- A rocker with two pairs of track wheels swings 6° each way on this pin. Datum: the rocker's middle plane, inboard positive.
- Two bronze bushes, 25 mm in bore and 25 mm long, run on it from 7 to 32 mm on both sides. Lip seals for a 25 mm shaft follow, up to 37.5 mm.
- The pin stands in two fixed lugs, from 40 to 50 mm on each side. The inboard hole is 25 mm, the outboard one 18 mm.
- It must be held endways on the outboard lug only, so that the lugs aren't drawn together.
- Grease comes from an M8 x 1 nipple at the inboard end and must reach the room between the bushes.
- Nearby wheels leave a radius of 26 mm free around both ends.
- Load: 12 kN upward, shared by the bushes. Dirt and water outside the seals.
- 300 a year.

Bushes and seal lips need a hard, smooth surface over a tough core. So the pin is turned from 16MnCr5, case-hardened, and ground to 24.97 mm where they run.

Each bush passes on 6 kN, 25.5 mm from the middle of its lug. That is 153 N m, or about 100 MPa in the pin.

At -40 mm the pin steps down to a 17.95 mm spigot, 8 mm long. The step bears on the outboard lug's inner face, and an M16 nut clamps it there. The spigot ends 2 mm inside the lug, so the nut pulls on the lug and not on the pin.

The inboard end stands 12 mm out of its lug and has two flats, 19 mm across, to hold it while the nut is tightened. A 6 mm bore leads from the nipple's thread to a 4 mm cross hole at the middle, between the bushes.

The part in build123d (millimetres):

```python
"""Bogie pin. z = 0 is the rocker's middle plane. Grease passes from the nipple in its head to the room between the bushes."""

from build123d import *

LEAD_IN = 1
NIPPLE_THREAD = 8
BEAM = 80
BUSH_D = 25
PIVOT_D, PIVOT_HEAD_U, PIVOT_AF, PIVOT_FLAT_L = BUSH_D - 0.03, 62, 19, 10  # f7; the pin stands in both lugs, and its nut clamps it on the outer one
SPIGOT_D = 17.95
SPIGOT_U = 48
PIVOT_THREAD, PIVOT_RELIEF_D, PIVOT_RELIEF_W, PIVOT_END_U = 16, 13, 3, 76
GREASE_WAY_D, GREASE_OUTLET_D, NIPPLE_DEPTH = 6, 4, 8
UP = (Align.CENTER, Align.CENTER, Align.MIN)
DOWN = (Align.CENTER, Align.CENTER, Align.MAX)


def turned(*profile):
    """A solid of revolution about z from (radius, z) points."""
    with BuildPart() as part:
        with BuildSketch(Plane.XZ):
            Polygon(*profile, align=None)
        revolve(axis=Axis.Z)
    return part.part


r, spigot, thread, relief, neck = PIVOT_D / 2, SPIGOT_D / 2, PIVOT_THREAD / 2, PIVOT_RELIEF_D / 2, -SPIGOT_U - PIVOT_RELIEF_W
with BuildPart() as pin:
    add(turned((0, -PIVOT_END_U), (thread - 1.5, -PIVOT_END_U), (thread, 1.5 - PIVOT_END_U), (thread, neck), (relief, neck), (relief, -SPIGOT_U),
               (spigot - LEAD_IN / 2, -SPIGOT_U), (spigot, LEAD_IN / 2 - SPIGOT_U), (spigot, -BEAM / 2), (r - LEAD_IN, -BEAM / 2),
               (r, 2.5 * LEAD_IN - BEAM / 2), (r, PIVOT_HEAD_U - LEAD_IN), (r - LEAD_IN, PIVOT_HEAD_U), (0, PIVOT_HEAD_U)))
    with Locations((0, 0, PIVOT_HEAD_U)):
        CounterBoreHole(GREASE_WAY_D / 2, NIPPLE_THREAD / 2, NIPPLE_DEPTH, PIVOT_HEAD_U + GREASE_OUTLET_D)
        with GridLocations(0, PIVOT_AF + PIVOT_D, 1, 2):
            Box(PIVOT_D, PIVOT_D, PIVOT_FLAT_L, align=DOWN, mode=Mode.SUBTRACT)
    Cylinder(GREASE_OUTLET_D / 2, PIVOT_D, rotation=(0, 90, 0), align=UP, mode=Mode.SUBTRACT)

result = pin.part
```
